A side brush needs its last gear and the shaft that drives it. z runs up the brush axis from the gearbox's underside.

- Driving pinion: 12 teeth, module 0.5, 20°, shift +0.3, axis 15 away, z 3.4 to 7.
- Lower bearing: nylon, bore 8.25 at z 3.5 narrowing to 8.1 at z -3; thrust face at z 3.3.
- Upper bearing: bore 7.1, z 12 to 15, under a flat cover at z 15.
- Felt washer, bore 8, z -5 to -3. It must not be squeezed.
- Brush hub: top at z -5, with a 5.1 square socket whose floor is at z -9. A cross 1.6 wide and 0.6 deep is sunk in that floor. A 2.2 screw enters from below by 4.9.

The reduction here is 4:1, at 167 rpm and up to 0.06 N m. The user takes the brush off to clear hair. Quantity: 200,000 a year.

Gear and shaft are one acetal moulding: it runs well on nylon, and there is no joint to slip. The 4:1 ratio gives 48 teeth, 3 wide. At 0.06 N m they carry only 5 N.

The shaft is 8 across in the lower bearing and 7 in the upper, each with 0.6° of draft. Below it a 5 mm square, 4.2 long, drives the hub. The round shoulder ends at z -4.8, 0.2 above the hub's top, so the hub seats on the square's tip. The screw then clamps plastic to plastic and leaves the felt free.

A 4 mm core from above and the 1.8 pilot from below keep most of the shaft's walls between 1.4 and 2.1, with 1.5 left between them to shut out dirt. Only round the pilot's last 2.5 is the wall 3.1; it may sink a little there, mostly below the bearing. The gear's web is thinned to 1.6.

The gate is at the tip, so the wheel fills from its middle and stays round. Its stub lies in a notch 0.6 deep and can't hold the hub off its seat.

The model, in CadQuery:

```python
"""Brush gear."""

from math import acos, cos, degrees, pi, radians, sin, tan
import cadquery as cq

WALL = 2
THIN = 1.6
RIB_DRAFT = 0.6
GATE_SUNK = 0.6
SMALL_PILOT = 1.8
LEDGE_Z = 20
SHELF_Z = LEDGE_Z + WALL
MODULE = 0.5
SHIFT = 0.3
THINNING = 0.05
BRUSH_GEAR_TEETH = 48
GEAR_W = 3
END_PLAY = 0.4
BRUSH_HUB_Z = (10.2, 17)
BRUSH_CASE_H = 15
BRUSH_LEVEL = 3.5
BRUSH_SHAFT_D = 8
BRUSH_SQUARE = 5
BRUSH_SQUARE_Z = 13
GATE_NOTCH = 1.6


def polar(r, angle):
    return r * cos(radians(angle)), r * sin(radians(angle))


def level(z):
    return cq.Workplane("XY", origin=(0, 0, z))


def teeth(plane, module, count, shift, first=0, addendum=1):
    """An involute wheel of 20 degrees, with the middle of its first tooth at an angle."""
    pressure, pitch_r = radians(20), module * count / 2
    base_r, root_r, tip_r = pitch_r * cos(pressure), pitch_r - module * (1.25 - shift), pitch_r + module * (addendum + shift)
    involute = lambda a: tan(a) - a
    thickness = module * (pi / 2 + 2 * shift * tan(pressure)) - THINNING
    half = lambda r: degrees(thickness / (2 * pitch_r) + involute(pressure) - involute(acos(min(base_r / r, 1))))
    flank = (root_r, (max(base_r, root_r) + tip_r) / 2 - 0.15 * module, tip_r)
    outline = plane
    for k in range(count):
        middle = first + 360 * k / count
        rising, falling = ([polar(r, middle + way * half(r)) for r in flank] for way in (-1, 1))
        outline = outline.lineTo(*rising[0]) if k else outline.moveTo(*rising[0])
        outline = (
            outline.threePointArc(rising[1], rising[2])
            .lineTo(*falling[2])
            .threePointArc(falling[1], falling[0])
        )
    return outline.close()


def make_brush_gear():
    """The last wheel of the brush drive, with its shaft. z runs up from the gearbox's underside, which lies SHELF_Z above the floor;
    BRUSH_HUB_Z and BRUSH_SQUARE_Z are heights above the floor."""
    shoulder, tip = BRUSH_HUB_Z[1] + 0.2 - SHELF_Z, BRUSH_SQUARE_Z - SHELF_Z
    top = BRUSH_LEVEL + GEAR_W

    gear = teeth(level(BRUSH_LEVEL), MODULE, BRUSH_GEAR_TEETH, -SHIFT, 180 / BRUSH_GEAR_TEETH).extrude(GEAR_W)
    gear = gear.cut(level(top).circle(19 / 2).circle(BRUSH_SHAFT_D / 2).extrude(THIN - GEAR_W))

    lower_shaft = level(BRUSH_LEVEL).circle(BRUSH_SHAFT_D / 2).extrude(shoulder - BRUSH_LEVEL, taper=RIB_DRAFT)
    upper_shaft = (
        level(top)
        .circle((BRUSH_SHAFT_D - 1) / 2)
        .extrude(BRUSH_CASE_H - END_PLAY / 2 - top, taper=RIB_DRAFT)
    )
    square = (
        level(shoulder)
        .placeSketch(cq.Sketch().rect(BRUSH_SQUARE, BRUSH_SQUARE).vertices().fillet(0.5))
        .extrude(tip - shoulder, taper=RIB_DRAFT)
    )
    gear = gear.union(lower_shaft).union(upper_shaft).union(square)

    bore = level(BRUSH_CASE_H).circle(4 / 2).extrude(shoulder + 4 - BRUSH_CASE_H, taper=RIB_DRAFT)
    pilot = level(tip).circle(SMALL_PILOT / 2).extrude(shoulder + 2.5 - tip, taper=RIB_DRAFT)
    # notch that the gate's stub lies in
    notch = level(tip).box(BRUSH_SQUARE, GATE_NOTCH, GATE_SUNK, centered=(False, True, False))
    return gear.cut(bore).cut(pilot).cut(notch)


result = make_brush_gear()
```
